Please design the pin that centres a coil spring behind a contact leaf and limits how far the leaf can follow.

The datum is the back of the leaf, with the fuse closed. The leaf is copper, 1.2 mm thick, with a 3.1 mm hole. On its front, a fuse cap stands only 0.8 mm off, so whatever holds the pin there must be lower than that. Behind, at 18.5 mm, is a fixed 2 mm steel plate with a 14 mm hole on the same line.

The spring is 21 mm outside and 16.6 inside. It should be 17.3 mm long here, where it gives 110 N; its rate is 11 N/mm. When the fuse drops away, the leaf may move forward 3 mm and no more. As the fuse closes, its cap first pushes the leaf back, by up to 3.8 mm at the hole. The leaf bends from a root 52 mm below the hole, so it tilts up to 4 degrees as it moves. Outdoors, never greased. One per fuse, 3,000 a year.

The pin does three jobs along one axis, so it is turned in one piece from stainless 304, which needs no coating that sliding would wear off.

At the front, a 3 mm spigot passes the leaf and is peened to a head 5 mm across and 0.6 high. That stays 0.2 mm clear of the cap, where a screw head or nut would not fit.

Next comes a 21 mm flange, 1.2 mm thick. It spreads the spring's force on the leaf and leaves the spring its 17.3 mm.

The stem is 12 mm, with 1 mm of play all round in the plate's hole, so it doesn't bind when the leaf tilts. It also stays clear of the coils, but by 2.3 mm all round, so alone it wouldn't centre the spring: the 2.2 mm wire could slide right off one side of the flange. So a shoulder stands behind the flange, 16 mm across and 3 mm long, which leaves the spring's end only 0.3 mm of play all round. It is too wide for the plate's hole, but with the leaf pushed fully back it is still 18.5 - 1.2 - 3 - 3.8 = 10.5 mm away.

A groove 9 mm across starts 23.5 mm from the leaf: 18.5 + 2 + 3. A standard clip there, 18.5 mm across, tilts with the leaf, so its upper edge meets the plate once the leaf has moved about 2.5 mm at the pin. The spring then still gives about 82 N. The stem ends 1.5 mm beyond the groove.

CAD program (build123d, mm):

```python
"""Guide pin."""

from build123d import *

UP = (Align.CENTER, Align.CENTER, Align.MIN)
DOWN = (Align.CENTER, Align.CENTER, Align.MAX)
STEM_CLIP = (9, 18.5, 1.1)
CLIP_PLAY = 0.05
PIN_END = 1.5
HOOD_T = 2
LEAF_T = 1.2
TROUGH_X = 18.5
SPRING_D = 21
STEM_D, SPRING_SEAT_T, SPIGOT_D, PEENED, LEAF_FOLLOW = 12, 1.2, 3, (5, 0.6), 3
SHOULDER_D, SHOULDER_L = 16, 3  # centres the spring's end on the flange


def clip_groove(d, clip):
    """What is turned off a shaft of diameter d for a clip that stands on z = 0."""
    return make_washer(clip[0], d, clip[2] + CLIP_PLAY)


STEM_CLIP_AT = TROUGH_X + HOOD_T + LEAF_FOLLOW
STEM_L = STEM_CLIP_AT + STEM_CLIP[2] + CLIP_PLAY + PIN_END


def guide_pin_stem():
    with BuildPart() as pin:
        Cylinder(SPRING_D / 2, SPRING_SEAT_T, align=DOWN)
        Cylinder(SHOULDER_D / 2, SPRING_SEAT_T + SHOULDER_L, align=DOWN)
        Cylinder(STEM_D / 2, STEM_L, align=DOWN)
        with Locations(Location((0, 0, -STEM_CLIP_AT), (180, 0, 0))):
            add(clip_groove(STEM_D, STEM_CLIP), mode=Mode.SUBTRACT)
    return pin.part


def make_washer(bore, outside, t):
    with BuildPart() as washer:
        Cylinder(outside / 2, t, align=UP)
        Hole(bore / 2)
    return washer.part


with BuildPart() as pin:
    add(guide_pin_stem())
    Cylinder(SPIGOT_D / 2, LEAF_T, align=UP)
    with Locations((0, 0, LEAF_T)):
        Cylinder(PEENED[0] / 2, PEENED[1], align=UP)

result = pin.part
```
